A camera lens has a hidden ring that remembers the chosen f-number. Two pins in it lock into the fixed front ring. When the user pushes the aperture ring back, three balls must couple both rings. Distances run rearward from the aperture ring's web, which the part's front face touches.

- Aperture ring's skirt: 43 mm outside. Three 1.5 mm balls in it, at 30, 150 and 270 degrees and 3.2 mm back, stand out 0.5 mm when coupled. On release they must be pushed in again by turning. The rings turn up to 84 degrees against each other.
- Pins: 1.5 mm knurled shanks, 3 mm long, at 22.85 mm radius, 0 and 180 degrees.
- Spring: 43.7 to 47.7 mm across, seated at 8.9 mm, to stand 4.4 mm high; 2 to 8 N.
- Surrounding sleeve: 48.4 mm bore.
- 66 N sideways on each pin, just ahead of the part.
- 10,000 a year.

The balls must drive this ring both ways, yet let go on release. Each gets a right-angled vee, whose 45 degree flanks carry it round and then cam it back in. The vees reach 22.05 mm radius, 0.05 mm beyond the coupled ball, so there is little lag. Their roots have the 0.75 mm radius of a 1.5 mm cutter, and they run the full height, so they mill straight through. They stand 120 degrees apart; the rings turn only 84, so a ball never finds the wrong one.

The spring's seat and height leave 4.5 mm for the ring, enough for the 3 mm shanks. It runs on the skirt with a 43.1 mm bore, and is 48.2 mm outside. Two 1.45 mm holes take the pins as a press fit, with just over 0.5 mm of metal on either side.

It is turned from 6061-T6, milled, drilled and hard anodised, because steel balls rub on it.

The part in FreeCAD (millimetres):

```python
"""Preset ring, drawn at its place in the lens: z runs forward along the axis, and the aperture ring's web is at z = 46.1."""

from math import cos, radians, sin, sqrt

import FreeCAD as App
import Part
from FreeCAD import Vector

PLAY = 0.05  # on each side: added to the bore, and to the vees' reach beyond the balls
SMALL_EDGE = 0.15
TUBE_D = 41
MIDDLE_BORE = 48.4
INNER_SKIRT_D = 43
WEB_FROM = 46.1
PRESET_FROM = 41.6
PRESET_ANGLES = (0, 180)
PRESET_R = 22.85
SHANK_HOLE = 1.45
BALL_D = 1.5
BALL_ANGLES = (30, 150, 270)
HOLLOW_W, HOLLOW_CUTTER = 3, 1.5  # right-angled vees: they fit the balls closely, and their flanks cam them out

Z = Vector(0, 0, 1)


def polar(r, angle):
    return r * cos(radians(angle)), r * sin(radians(angle))


BALL_R = (TUBE_D + BALL_D) / 2  # coupled, the balls ride on the fixed tube inside the skirt; at rest they can sink into a groove in it
BALL_FLUTE_R = BALL_R + BALL_D / 2 + PLAY
BALL_FLUTE_PATH = BALL_FLUTE_R - HOLLOW_CUTTER / 2

length = WEB_FROM - PRESET_FROM
base = Vector(0, 0, PRESET_FROM)
ring = Part.makeCylinder((MIDDLE_BORE - 0.2) / 2, length, base).cut(
    Part.makeCylinder((INNER_SKIRT_D + 2 * PLAY) / 2, length, base)
)
ring = ring.makeChamfer(SMALL_EDGE, [e for e in ring.Edges if isinstance(e.Curve, Part.Circle)])

flute = Part.makeBox(HOLLOW_W, HOLLOW_W, length, Vector(-HOLLOW_W / 2, -HOLLOW_W / 2, 0))
flute = flute.makeFillet(HOLLOW_CUTTER / 2, [e for e in flute.Edges if e.BoundBox.ZLength > length / 2])
flute.rotate(Vector(0, 0, 0), Z, 45)
flute.translate(Vector(BALL_FLUTE_PATH - (HOLLOW_W - HOLLOW_CUTTER) / sqrt(2), 0, PRESET_FROM))
for angle in BALL_ANGLES:
    cutter = flute.copy()
    cutter.rotate(Vector(0, 0, 0), Z, angle)
    ring = ring.cut(cutter)

for angle in PRESET_ANGLES:
    x, y = polar(PRESET_R, angle)
    ring = ring.cut(Part.makeCylinder(SHANK_HOLE / 2, length, Vector(x, y, PRESET_FROM)))

result = ring.removeSplitter()
Part.show(result)
```
